Two of these feet hold an instrument arch on a boat's deck, and let it fold forward for transport. One design must serve port and starboard, turned round; that makes 120 a year.

Datum: deck surface, the inner face of the arch's leg, and the leg's middle. The leg is an upright strip, 80 mm wide and 4 mm thick. It pivots on an M6 screw 86 mm above the deck. A hand knob, M6, locks it 31 mm above the deck and 24 mm forward of the middle. Two M6 bolts go through the deck 22 mm inboard of the leg's face, 52 mm apart fore and aft. On one side a connector panel begins 42 mm aft of the middle.

Loads per foot: 50 N fore or aft, 627 mm above the deck; or 6 N·m and 85 N upward from a sideways pull. Salt spray.

The largest moment tips the foot fore and aft, so the upright should stand edgewise to it. A simple angle does that: 3 mm aluminium 5052, laser-cut, bent once and powder-coated.

It is 80 mm long, like the leg, and clears the panel by 2 mm. The flange runs 34 mm inboard under both bolts. Above 38 mm the upright tapers to a 14 mm radius round the pivot. The pivot hole is 6.2 mm, a close fit, so the instruments return to their place after folding.

The knob needs more thread than 3 mm of sheet offers, so it screws into a clinch nut in an 8.7 mm hole. There are two such holes, 24 mm either side of the middle, because the foot is turned round for the other side. A sideways pull gives (6,000 + 85 × 22) / 100 = 79 MPa at the bolts, under half of yield. A fore-and-aft pull lifts mostly at one bolt, so that case needs a test.

CAD program (build123d, mm):

```python
"""Arch foot."""

from math import asin, cos, atan, hypot, radians, sin
from build123d import *

def sind(angle):
    return sin(radians(angle))


def cosd(angle):
    return cos(radians(angle))


def polar(radius, angle):
    return radius * cosd(angle), radius * sind(angle)


SIDES = (-1, 1)  # both ways from the foot's middle, fore and aft
THIN, SHEET, PLATE = 2, 3, 4  # aluminium 5052
BEND_R = {THIN: 2, SHEET: 4, PLATE: 5}
CLEAR = {3: 3.4, 4: 4.5, 5: 5.5, 6: 6.6}
CLINCH = {4: (5.4, 0.9, 7.9, 2), 6: (8.7, 0.9, 11, 4)}  # self-clinching nuts: shank, its length, body, its height
DECK_Z = 420
ARCH_W = 80
LEG_SCREW_Z, KNOB_Z, KNOB_AHEAD = 506, 451, 24
LEG_HOLE_D = 6.2  # close, so that the instruments return to their place
FOOT_W, FOOT_SHOULDER, FOOT_TOP_R, FOOT_BOLT_IN, FOOT_BOLTS = 34, 38, 14, 22, 52
HANGING = (Align.CENTER, Align.CENTER, Align.MAX)


def facing(point, way):
    """A place whose z axis points that way."""
    return Location(Plane(point, z_dir=way))


def drill(places, d, depth):
    """Plain holes, down from each place."""
    with Locations(*places):
        Cylinder(d / 2, depth, align=HANGING, mode=Mode.SUBTRACT)


def bent_section(points, t):
    """The section of bent sheet: points follow one face, and the metal lies to their left."""
    points = [Vector(p) for p in points]
    ways = [(b - a).normalized() for a, b in zip(points, points[1:])]
    lefts = [Vector(-w.Y, w.X) for w in (ways[0], *ways, ways[-1])]
    others = [p + (a + b) * (t / (1 + a.dot(b))) for p, a, b in zip(points, lefts, lefts[1:])]
    with BuildSketch(mode=Mode.PRIVATE) as section:
        Polygon(*others, *points[::-1], align=None)
        for near, far, a, b in zip(points[1:], others[1:], ways, ways[1:]):
            inner, outer = (far, near) if a.cross(b).Z > 0 else (near, far)
            fillet(section.vertices().sort_by_distance(inner)[0], BEND_R[t])
            fillet(section.vertices().sort_by_distance(outer)[0], BEND_R[t] + t)
    return section.face()


def radial(angle, radius, z):
    """A place on a hub whose z axis points outward."""
    return facing((*polar(radius, angle), z), (*polar(1, angle), 0))


KNOB_HOLES = [facing((0, end * KNOB_AHEAD, KNOB_Z - DECK_Z), (1, 0, 0)) for end in SIDES]  # two, as port and starboard share foot and leg

pivot, half = LEG_SCREW_Z - DECK_Z, ARCH_W / 2
lean = atan(half / (pivot - FOOT_SHOULDER)) - asin(FOOT_TOP_R / hypot(half, pivot - FOOT_SHOULDER))
apex = pivot + FOOT_TOP_R / sin(lean)
with BuildPart() as foot:
    extrude(Plane.XZ * bent_section([(-FOOT_W, 0), (0, 0), (0, apex)], SHEET), half, both=True)
    with BuildSketch(Plane.YZ) as cheek:
        Polygon((-half, 0), (half, 0), (half, FOOT_SHOULDER), (0, apex), (-half, FOOT_SHOULDER), align=None)
        fillet(cheek.vertices().sort_by(Axis.Y)[-1], FOOT_TOP_R)
    extrude(amount=-FOOT_W, mode=Mode.INTERSECT)
    fillet(foot.edges().filter_by(Axis.Z).group_by(Axis.X)[0], 6)
    drill([Pos(-FOOT_BOLT_IN, end * FOOT_BOLTS / 2, SHEET) for end in SIDES], CLEAR[6], SHEET)
    drill([radial(0, 0, pivot)], LEG_HOLE_D, SHEET)
    drill(KNOB_HOLES, CLINCH[6][0], SHEET)

result = foot.part
```
